Across the front of a 100 kg patrol robot runs a rail that backs a contact strip, 440 mm long and 22 high, which must lie straight along its whole length. From the middle of the rail, the strip has M5 threads in its back at 0 and ±180 mm, and an 8 mm connector stem, 31 mm long, that must come out behind the rail at 61.5 to the right. Two steel arms, 6 mm thick and 28 high, hold the rail from behind at ±137.6; when the robot pushes on a wall, 670 N may act at one end. Plastic plugs, 12 mm deep, close the rail's ends, and a rubber grommet for a 10 mm hole closes round the stem at the back. It works in rain and road dirt, and 150 are made a year.

The strip needs a stiff, flat back and a way through for screws and connector. A rectangular steel tube, 40 high, 20 deep and 1.5 thick, gives both and welds to the arms. It is sawn to 440 mm, the strip's own length.

With 670 N at one end, 82 mm outside an arm, the bending moment is 55 N m. The section modulus is about 1,100 mm³, so the stress is 50 MPa. A push at the middle, where a screw hole weakens the tube, gives about the same.

The strip is screwed on from behind. Each screw has a 5.5 mm hole in the front wall and a 10 mm hole in the rear wall that lets its head pass, so the head bears right behind the strip. One 10 mm hole through both walls takes the connector's stem; the 20 mm depth lets it stand out behind. The rail is drilled in a jig and powder coated with its arms.

Spray gets in by the three open screw holes behind. In a tube that is closed below, up to 13.5 mm of water would stay under them, on steel that the powder hardly reaches. So a 6 mm hole goes through the bottom wall at ±200, 5 mm clear of the plugs. The steel inside still gets wet, but the water runs out.

The part in CadQuery (millimetres):

```python
"""Bumper rail. The origin is its middle; +x is the robot's left, +y its rear."""

import cadquery as cq

CLEAR = {1.6: 1.8, 2: 2.4, 3: 3.4, 4: 4.5, 5: 5.5, 6: 6.6, 8: 9}
GROMMET_HOLE = 10
SLOT_PITCH = 41
SLOT_X = [(k - 2.5) * SLOT_PITCH for k in range(6)]
TUBE_R = 3
BUMPER_X = 220
BUMPER_SECTION = (20, 40, 1.5)
STRIP_SCREW_X = (-180, 0, 180)
STRIP_LEAD_X = SLOT_X[1]
BUMPER_DRAIN_X, BUMPER_DRAIN_D = (-200, 200), 6  # clear of the end plugs

BUMPER_HOLES = [(x, 0) for x in STRIP_SCREW_X]
BUMPER_LEAD = (STRIP_LEAD_X, 0)
BUMPER_DRAINS = [(x, 0) for x in BUMPER_DRAIN_X]


def make_bumper_rail():
    deep, high, wall = BUMPER_SECTION
    bore = (
        cq.Workplane("XY")
        .box(2 * BUMPER_X, deep - 2 * wall, high - 2 * wall)
        .edges("|X")
        .fillet(TUBE_R - wall)
    )
    rail = cq.Workplane("XY").box(2 * BUMPER_X, deep, high).edges("|X").fillet(TUBE_R).cut(bore)

    rear = cq.Workplane("XZ", origin=(0, deep / 2, 0))
    bottom = cq.Workplane("XY", origin=(0, 0, -high / 2))
    return (
        rail.copyWorkplane(rear)
        .pushPoints(BUMPER_HOLES)
        .circle(CLEAR[5] / 2)
        .cutBlind(deep)
        .copyWorkplane(rear)
        .pushPoints(BUMPER_HOLES)
        .circle(GROMMET_HOLE / 2)
        .cutBlind(wall)  # the screws' heads pass the rear wall
        .copyWorkplane(rear)
        .pushPoints([BUMPER_LEAD])
        .circle(GROMMET_HOLE / 2)
        .cutBlind(deep)
        .copyWorkplane(bottom)
        .pushPoints(BUMPER_DRAINS)
        .circle(BUMPER_DRAIN_D / 2)
        .cutBlind(wall)  # spray that enters behind runs out below
    )


result = make_bumper_rail()
```
